On each side of a robot's turret a flexible cable conduit starts at the wall and bends over the shoulder joint, which moves through 170°. This part anchors the conduit's end.

Requirements, measured from the centre of the wall's 40 mm cable hole, y upward:
- The conduit is 46 mm across, with a sleeve inside its end that can bear a clamping force. It leaves square to the wall and must not pull out or turn.
- Leads with plugs up to 28 mm across pass through.
- The seat is a flat pocket 3 mm deep, about 119 mm wide, from y = −48 to 42, its top rounded at about 59 mm radius.
- The wall is 6 mm thick there, with two 6.6 mm holes at x = ±42, y = −22, reached from inside the turret.
- The arm swings past outside; stay within 50 mm of the seat.
- Indoor use, carton dust. Two per robot, 600 a year.

The conduit needs a socket, a shoulder to stop against and something to hold it. A 20 mm block gives all of these. It is milled from 6061-T6 plate, as the whole form is a profile with bores.

From the front, a 46.5 mm socket runs 12 mm deep. The remaining 8 mm is bored to only 40 mm, which matches the wall's hole, stops the conduit and still passes a 28 mm plug. An M6 set screw enters from the top at the middle of the socket's depth and presses on the sleeved end, so the conduit can neither turn nor pull out.

The block is held from inside the turret by two M6 screws. Their threads are blind, 14 mm deep from the back, so they do not come through the front face. An M6 × 16 screw through the 6 mm wall engages 10 mm.

The outline is 110 × 80 mm. Its upper corners are rounded at 45 mm to follow the pocket's arch.

The part in FreeCAD (millimetres):

```python
"""Conduit block."""

import math
import FreeCAD as App
import Part
from FreeCAD import Vector

PITCH = {6: 1}
CONDUIT = 46
X, Y, Z = Vector(1, 0, 0), Vector(0, 1, 0), Vector(0, 0, 1)


def tapped(spot, size, depth):
    """A blind tapped hole, drilled upward from a spot, with the drill's point."""
    core = size - PITCH[size]
    drilled = depth + 3 * PITCH[size]
    return [
        Part.makeCylinder(size / 2, depth, spot, Z),
        Part.makeCylinder(core / 2, drilled, spot, Z),
        Part.makeCone(core / 2, 0, core / 2 * math.tan(math.radians(20)), spot + Z * drilled, Z),
    ]


def bore(z, d, depth, lead=0.8):
    """A machined bore with a lead-in."""
    r = d / 2
    tools = [Part.makeCylinder(r, depth, Vector(0, 0, z - depth), Z)]
    if lead:
        tools.append(Part.makeCone(r, r + lead, lead, Vector(0, 0, z - lead), Z))
    return tools


BLOCK_AT = -218
BLOCK_UP = 378
BLOCK_SCREWS = [(BLOCK_AT + x, BLOCK_UP - 22) for x in (-42, 42)]
BLOCK, BLOCK_THICK = [(-55, -43, 5), (55, -43, 5), (55, 37, 45), (-55, 37, 45)], 20
SOCKET_DEPTH = 12
BLOCK_SOCKET = bore(BLOCK_THICK, CONDUIT + 0.5, SOCKET_DEPTH, 0.8)
BLOCK_WAY = bore(BLOCK_THICK - SOCKET_DEPTH, CONDUIT - 6, BLOCK_THICK - SOCKET_DEPTH, 0)
BLOCK_TAPS = [tool for x, z in BLOCK_SCREWS for tool in tapped(Vector(x - BLOCK_AT, z - BLOCK_UP, 0), 6, 14)]
BLOCK_GRUB = Part.makeCylinder(3, BLOCK[2][1] - CONDUIT / 2 + 0.5, Vector(0, BLOCK[2][1], BLOCK_THICK - SOCKET_DEPTH / 2), -Y)  # its screw clamps a sleeve in the conduit's end, which is left out

left, front = BLOCK[0][:2]
right, back = BLOCK[2][:2]
block = Part.makeBox(right - left, back - front, BLOCK_THICK, Vector(left, front, 0))
for x, y, radius in BLOCK:
    corner = Vector(x, y, BLOCK_THICK / 2)
    block = block.makeFillet(radius, [e for e in block.Edges if (e.CenterOfMass - corner).Length < 1e-4])

for tool in BLOCK_SOCKET + BLOCK_WAY + BLOCK_TAPS + [BLOCK_GRUB]:
    block = block.cut(tool)

result = block
Part.show(result)
```
